The body of a sack clamp hangs from a hoist cylinder bolted on top with four M10 screws on a 72 mm square, and carries the jaws and a 50 kg sack. Two side plates, 400 mm apart outside, are screwed under it with M6 screws 180 mm either side of the middle. Inside, two jaw cylinders pivot on lugs 138 mm from the middle, one toward the front and one toward the back, and push with up to 935 N. Each works a lever that passes out through the opposite wall, 118 mm off the middle. The open jaws rise to 143 mm below the top, right under the front and back edges, where fingers need a 25 mm gap. Air valves and hoses mount on top and inside; 150 are needed a year.

A channel bent from one sheet gives a deck for the hoist and two walls to tie the jaw cylinders' lugs to, with no corner welds. I use 4 mm S355, laser-cut with nearly all its openings and bent on a 4 mm radius.

The deck is 400 mm wide and 336 mm deep, which leaves 26 mm between each lug's pin and the wall behind it. The skirts are 114 mm high. That is as low as they can usefully go: square to the open jaw about 28 mm remains, just over the finger gap.

Each skirt has a slot 68 mm wide and 36 mm high, open at the bottom, for the lever and its fork, and a 32 × 22 mm window. The side plates' screws stand in pairs at the corners, 110 and 140 mm from the middle, close to those plates' bends where the sheet is stiff. Two 40 mm holes take grommets for the hoses.

The part in CadQuery (millimetres):

```python
"""Housing. Deck with a skirt at front and back; its top lies on z = 0."""

import cadquery as cq

M16_FINE_D = 16
CLEAR = {"M4": 4.5, "M6": 6.6, "M10": 11}  # ISO 273 clearance holes
HOIST_BODY, HOIST_SQUARE, HOIST_SHOULDER, HOIST_THREAD_L = 448, 72, 46, 40
SWIVEL_MOUTH_Z = -62
GLAND_THREAD_L = 14
THRUST_H = 11
SWIVEL_NUT_T = 9
THRUST_Z = SWIVEL_MOUTH_Z + GLAND_THREAD_L
ROD_END_Z = THRUST_Z + THRUST_H + SWIVEL_NUT_T
HOIST_TOP = ROD_END_Z - HOIST_THREAD_L - HOIST_SHOULDER
SPACER_T = 15
DECK_Z = HOIST_TOP - HOIST_BODY - SPACER_T
SHEET_T, SHEET_R = 4, 4
HOUSING_W, HOUSING_D, SKIRT_H = 400, 336, 114  # the skirt ends where the open jaw leaves a finger's gap of 25 under it, to ISO 13854
SLOT_W, SLOT_H, WINDOW, WINDOW_X, WINDOW_Z = 68, 36, (32, 22), -132, -620
DECK_SCREW_X, DECK_SCREWS_Y = 180, (-140, -110, 110, 140)  # in pairs at the corners, close to the side plates' bends
DECK_GROMMETS, DECK_GROMMET_D, DECK_GLAND = ((-78, -98), (38, 96)), 40, (98, -92)
LEVER_X = -118
VALVE_SCREWS = ((24, -11), (24, 11))
INTERLOCK_AT, DISTRIBUTOR_AT, DISTRIBUTOR_SCREWS = (46, -672), (-5, -620), ((-58, 0), (58, 0))  # on the back skirt
BOOSTER_ON_DECK = (-25, 95)
BOOSTER_SCREWS = ((-18, 20), (18, 20))
PILOT_BLOCK_ON_DECK = (2, -86)
PILOT_BLOCK_SCREWS = ((-24, 0), (12, 0))
SELECTOR_ON_DECK = (-126, -10)
JAW_CHECK_AT = (-72, 48)
JAW_CHECK_SCREWS = ((0, -9), (0, 9))

BEND_OUT = SHEET_R + SHEET_T  # outside radius of the clamp's bends


def screws_of(at, pattern):
    return [(at[0] + x, at[1] + z) for x, z in pattern]


inside = (
    cq.Workplane("XY", origin=(0, 0, -SHEET_T))
    .rect(HOUSING_W, HOUSING_D - 2 * SHEET_T)
    .extrude(-SKIRT_H)
    .edges("|X and >Z")
    .fillet(SHEET_R)
)
housing = (
    cq.Workplane("XY")
    .rect(HOUSING_W, HOUSING_D)
    .extrude(-SKIRT_H)
    .edges("|X and >Z")
    .fillet(BEND_OUT)
    .cut(inside)
    .edges("|Y and <Z")  # the free corners of the skirts
    .fillet(4)
)

# the jaw's lever swings through the slot
slot = (
    cq.Workplane("XZ", origin=(LEVER_X, -HOUSING_D / 2, -SKIRT_H))
    .rect(SLOT_W, 2 * SLOT_H)
    .extrude(-SHEET_T)
    .edges("|Y")
    .fillet(4)
)
window = (
    cq.Workplane("XZ", origin=(WINDOW_X, -HOUSING_D / 2, WINDOW_Z - DECK_Z))
    .rect(*WINDOW)
    .extrude(-SHEET_T)
    .edges("|Y")
    .fillet(3)
)
for angle in (0, 180):
    for opening in (slot, window):
        housing = housing.cut(opening.rotate((0, 0, 0), (0, 0, 1), angle))

deck_m4 = (
    screws_of(BOOSTER_ON_DECK, [(x, -y) for x, y in BOOSTER_SCREWS])
    + screws_of(JAW_CHECK_AT, JAW_CHECK_SCREWS)
    + screws_of(PILOT_BLOCK_ON_DECK, PILOT_BLOCK_SCREWS)
    + screws_of(SELECTOR_ON_DECK, VALVE_SCREWS)
)
housing = (
    housing.faces(">Z")
    .workplane(origin=(0, 0, 0))
    .rarray(HOIST_SQUARE, HOIST_SQUARE, 2, 2)
    .hole(CLEAR["M10"])
    .pushPoints([(x, y) for x in (-DECK_SCREW_X, DECK_SCREW_X) for y in DECK_SCREWS_Y])
    .hole(CLEAR["M6"])
    .pushPoints(DECK_GROMMETS)
    .hole(DECK_GROMMET_D)
    .pushPoints(deck_m4)
    .hole(CLEAR["M4"])
    .pushPoints([DECK_GLAND])
    .hole(M16_FINE_D)
)

on_skirt = screws_of(INTERLOCK_AT, [(-x, z) for x, z in VALVE_SCREWS]) + screws_of(DISTRIBUTOR_AT, DISTRIBUTOR_SCREWS)
skirt_holes = (
    cq.Workplane("XZ", origin=(0, HOUSING_D / 2, 0))
    .pushPoints([(x, z - DECK_Z) for x, z in on_skirt])
    .circle(CLEAR["M4"] / 2)
    .extrude(SHEET_T + 1)
)

result = housing.cut(skirt_holes)
```
